- Outer seat for the gas sample port of a CO2 incubator, low on the cabinet's front.
- Datum: x from the middle, z up from the bench, y back from the front frame's face, on which the part lies.
- Port: capped M10 fitting at x −10, z 50, with a round flange 16 mm across. Its thread is 10 mm long and must also pass the 1.5 mm frame and a 4 mm nut.
- Frame: screw points at x −52 and 12, z 50, for screws with 8 mm heads.
- Outer door: its rear face is at y −8.2 from z 56 up, with an 8 mm screw head at x 0, z 66 that reaches y −4.7. Its seal starts at z 101.
- Load: a hand's push and pull on the port.
- Wiped with 70 % ethanol. 3,000 a year.

A flat plate is enough, as the frame behind it takes the push on the port. It is cut by laser from 1 mm galvanised steel and powder-coated. With the frame and the nut it uses 6.5 mm of the fitting's 10 mm thread.

The plate is 80 mm long: 64 mm between the screws and 8 mm beyond each, so that 4 mm of plate shows past the screw heads. The lower edge lies 8 mm under the row of holes, just enough to back the whole 16 mm flange. The plate is 26 mm high, with 2 mm corners.

The port's hole is 10.5 mm and those for the 4.2 mm screws are 4.5 mm. The port sits 42 mm from one screw and 22 mm from the other, so the plate can't be fitted end for end. Flipped over about the row of holes it still fits, but sits 10 mm too low.

Its face stands 7.2 mm clear of the door and 3.7 mm clear of the door's screw head.

CAD program (OpenSCAD, mm):

```openscad
// Port plate.

$fn = 96;

T = 1;
CLEAR = 4.5;
SAMPLE_PORT = [-10, 50];
SAMPLE_PORT_D = 10.5;
PORT_PLATE = [-20, 55];
PLATE_SIZE = [80, 26];
PLATE_R = 2;
PLATE_SCREWS = [[-52, 50], [12, 50]];

module rounded_rectangle(size, r) {
    offset(r = r)
        square([size[0] - 2 * r, size[1] - 2 * r], center = true);
}

module holes(d, at) {
    for (p = at)
        translate(p)
            circle(d = d);
}

module plate() {
    rotate([90, 0, 0])
        linear_extrude(height = T)
            difference() {
                translate(PORT_PLATE)
                    rounded_rectangle(PLATE_SIZE, PLATE_R);
                holes(CLEAR, PLATE_SCREWS);
                holes(SAMPLE_PORT_D, [SAMPLE_PORT]);
            }
}

plate();
```
